Between the large tyres on each side of a pipe crawler hangs a small ribbed wheel that drives the machine over crests, and this hub, 300 a year, carries its rubber tyre of 64 mm bore and 20 mm width. Taking the axle's shoulder as zero and outboard as positive, the 17 mm seat with its 5 mm key runs to a washer at +21 mm and the tyre lies from −34 to −14 mm, round a fixed bearing housing that is 38 mm across up to −1, 42 mm up to −7.5 and 56 mm up to −26. The large tyres turn on both sides and come within 24.5 mm of the axle's centre at +3 mm and within 22 mm at +21 mm; load is up to 216 N on the tyre and 14 N m, in water and grit.

The tyre has to sit inboard of its own seat on the axle, so the hub becomes a bell over the bearing housing. That also puts the load over the bearings and not outside them. It is turned from 6061-T6 bar, and the keyway is broached.

Inside, the bell follows the housing in three steps of 58, 44 and 39 mm. The gaps are 1 mm over the two larger diameters and 0.5 mm at the nose, where the narrow gap keeps grit from the shaft seal.

Outside, the 63.9 mm tyre seat is followed by two tapers down to 45 mm, and then by a 28 mm hub. The tapers are there for the large tyres: at +3 mm they leave 2 mm to them, and the hub leaves 8 mm at +21.

The wall under the tyre is nearly 3 mm at its thinnest. The tyre has a plain cylindrical seat for bonding.

The part in CadQuery (millimetres):

```python
"""Small hub. z runs outboard from the crawler's middle; the axle's shoulder, the brief's zero, is at z = 96."""

import cadquery as cq

LEAD_IN = 0.5
HUB_X, HUB_L, HOUSING_NOSE_R = 96, 21, 19
SMALL_BORE = 32
SMALL_X = 62
SMALL_W = 20


def keyway_reach(bore_d, width):
    return bore_d / 2 + width / 2 - 0.2


def hub_keyway(bore_d, width):
    """DIN 6885 keyway on the +x side of a bore."""
    return cq.Workplane("XY").box(keyway_reach(bore_d, width), width, 400, centered=(False, True, True))


SEAL_X = HUB_X - 1  # the seal goes in from outside; the hub runs round the housing's nose and keeps grit off it
NOSE_X = SEAL_X - 6.5
HUB_CUP_R = HOUSING_NOSE_R + 0.5
SMALL_R = SMALL_BORE - 0.05
HUB_END = HUB_X + HUB_L
SMALL_HUB = [
    (29, SMALL_X),
    (SMALL_R - LEAD_IN, SMALL_X),
    (SMALL_R, SMALL_X + LEAD_IN),
    (SMALL_R, SMALL_X + SMALL_W),
    (27, SMALL_X + SMALL_W + 5),
    (22.5, HUB_X + 3),
    (14, HUB_X + 3),
    (14, HUB_END - LEAD_IN),
    (14 - LEAD_IN, HUB_END),
    (8.5 + LEAD_IN, HUB_END),
    (8.5, HUB_END - LEAD_IN),
    (8.5, HUB_X + 0.3),
    (8.5 + 0.3, HUB_X),
    (HUB_CUP_R, HUB_X),
    (HUB_CUP_R, NOSE_X + 1),
    (22, NOSE_X + 1),
    (22, 71),
    (29, 71),
]

hub = (
    cq.Workplane("XZ")
    .polyline(SMALL_HUB)
    .close()
    .revolve(360, (0, 0), (0, 1))
    .cut(hub_keyway(17, 5))
)

result = hub
```
